By hand and without tools, this piece locks the folding joint of a drone arm, and it must not shake loose in flight. From the joint's face, the fixed half has a male M45 x 1.5 thread from 22 to 12 mm inboard, then a 41.8 mm register up to the face; behind the thread sits a 42 x 2 mm O-ring in a groove 42.5 mm in diameter, and a 46.6 mm collar ends 26 mm inboard. The moving half continues the 41.8 mm register to a shoulder 12 mm outboard, where it drops to 34.8 mm and later to a 30 mm tube, along which the piece must slide clear when the joint folds. The joint carries 45 N·m of bending, wet with spray and dust, and 12,000 pieces are needed a year.

Everything here is concentric, so the sleeve is turned from 6061 tube, with all its bores cut in one set-up.

A 42 mm bore spans both registers and keeps the halves in line. At the outer end a lip with a 35 mm bore bears on the shoulder, and the thread draws the two faces together. With 9.5 mm of thread, seven turns free it. Its inner end stops 1 mm short of the collar, so the lip always seats first.

The outside is 50 mm. At the relief behind the thread the wall is 2.3 mm; if the sleeve alone took all 45 N·m, the stress there would be about 11 MPa. The diameter is set by the hand and the thread, not by strength.

The mouth is bored to 45.8 mm and squeezes the O-ring by 0.35 mm, which gives the drag against shaking loose. A 1.2 mm chamfer inside the lip helps it climb from the tube onto the joint. Hard anodising resists wear, and a fine knurl gives grip. The coat also thickens the thread's flanks, so this thread and its mate are each cut 0.12 mm deeper beforehand; otherwise the sleeve could bind and not turn by hand.

CAD program (CadQuery, mm):

```python
"""Lock sleeve. Hard anodised and greased, to run on both halves of the joint, whose face is at x = 0. The fine knurl of its barrel is not drawn"""

import cadquery as cq

SPLIT = 312  # the joint's face; this and the x values below are measured from the middle of the drone
LOCK_THREAD = 45
LOCK_TO = 300
RING_BORE, RING_BORE_TO = 45.8, 290.5
SHOULDER_X = 324
SLEEVE_D = 50
SLEEVE_FROM = 287
SLEEVE_TO = 335


def round_x(profile):
    """Revolves (diameter, x) points."""
    return (
        cq.Workplane("XY")
        .polyline([(x, -d / 2) for d, x in profile])
        .close()
        .revolve(360, (0, 0, 0), (1, 0, 0))
    )


SLEEVE_OUTSIDE = [(SLEEVE_D - 2, SLEEVE_FROM), (SLEEVE_D, SLEEVE_FROM + 1), (SLEEVE_D, SHOULDER_X - 2), (SLEEVE_D - 2, SHOULDER_X + 2),
                  (41, SHOULDER_X + 6), (41, SLEEVE_TO - 0.5), (40, SLEEVE_TO)]
SLEEVE_MOUTH = [(LOCK_THREAD, RING_BORE_TO), (RING_BORE, RING_BORE_TO - 0.4), (RING_BORE, SLEEVE_FROM + 0.8), (RING_BORE + 0.9, SLEEVE_FROM)]
SLEEVE_BORE, SLEEVE_LIP, SLEEVE_LEAD_IN, SLEEVE_RELIEF = 42, 35, 1.2, (45.4, LOCK_TO, LOCK_TO + 3)


def from_split(profile):
    return [(d, x - SPLIT) for d, x in profile]


relief, start, end = SLEEVE_RELIEF
result = round_x(from_split([*SLEEVE_OUTSIDE, (SLEEVE_LIP, SLEEVE_TO), (SLEEVE_LIP, SHOULDER_X + SLEEVE_LEAD_IN),
                             (SLEEVE_LIP + 2 * SLEEVE_LEAD_IN, SHOULDER_X), (SLEEVE_BORE, SHOULDER_X), (SLEEVE_BORE, end + 0.7),
                             (SLEEVE_BORE + 1.4, end), (relief, end), (relief, start), (LOCK_THREAD, start), *SLEEVE_MOUTH]))
```
